- The soft layer of a sanding pad: it lets the abrasive follow slight curves under 50 N.
- Below: a flat support, 78.1 x 130.1 mm, made up of a stiff back and its surrounding rim, flush with each other.
- Above: hook fabric, 81 x 133 mm, corners R3.5. Up to 8 mm of height is free between the two.
- Dust holes line up with the abrasive. From the centre, mirrored in X and Y: 4.5 mm at (30.2; 7.8, 27.7, 38, 55.3), (18; 0, 33.4) and (5.5; 7.8, 38, 55.3); 6 mm at (30.2; 19, 47) and (5.5; 19).
- Four screw heads, 7.6 mm across, sit on the stiff back at (±18.8, ±45.6) and are reached from the abrasive's side.
- The pad orbits at up to 10,000 rpm.
- A wearing part; 200 a year go out with new machines.

Spread over 81 x 133 mm, 50 N is under 5 kPa, so the layer must be soft: polyurethane foam.

I make it 5 mm thick. Thicker foam would follow deeper curves, but its top would lag further behind the orbit. At 5 mm the sides lean out by 1.43 mm, which is 16 degrees, so the fabric is supported right to its edge and no step forms where the support ends.

It is foamed in a shut mould. The mould gives the leaning sides and all the holes at once, and parts in the wide face, so nothing is undercut.

The 46 dust holes keep the abrasive's own sizes. The four screw wells are 8 mm and go right through: the 7.6 mm heads pass, and a worn pad is changed from the front. The foam is bonded to the back and to the fabric.

The model, in CadQuery:

```python
"""Pad foam."""

import math
import cadquery as cq

PAD_W, PAD_L, PAD_R, PAD_LEAN = 81, 133, 3.5, 16
FOAM_T = 5
PAD_SCREW_AT = (18.8, 45.6)
PAD_SCREW_WELL_D = 8
DUST_HOLES = {  # one quarter of the 46 holes, by diameter
    4.5: [(30.2, 55.3), (30.2, 38), (30.2, 27.7), (30.2, 7.8), (18, 33.4), (18, 0), (5.5, 55.3), (5.5, 38), (5.5, 7.8)],
    6: [(30.2, 47), (30.2, 19), (5.5, 19)],
}


def four(x, y, about=(0, 0)):
    """A point and its mirror images, in order round the middle."""
    return list(dict.fromkeys((about[0] + i * x, about[1] + j * y) for i, j in ((1, 1), (-1, 1), (-1, -1), (1, -1))))


def pad_inset(depth):
    """How far the leaning sides have come in, so deep under the hook face."""
    return depth * math.tan(math.radians(PAD_LEAN))


def pad_outline(inset=0.0, z=0.0, radius=PAD_R):
    sketch = cq.Sketch().rect(PAD_W - 2 * inset, PAD_L - 2 * inset).vertices().fillet(radius).reset()
    return sketch.moved(cq.Location((0, 0, z)))


part = (
    cq.Workplane("XY")
    .placeSketch(pad_outline(pad_inset(FOAM_T)), pad_outline(z=FOAM_T))
    .loft(ruled=True)
)
for diameter, quarter in DUST_HOLES.items():
    spots = [spot for x, y in quarter for spot in four(x, y)]
    part = part.pushPoints(spots).circle(diameter / 2).cutBlind(FOAM_T)
part = part.pushPoints(four(*PAD_SCREW_AT)).circle(PAD_SCREW_WELL_D / 2).cutBlind(FOAM_T)

result = part
```
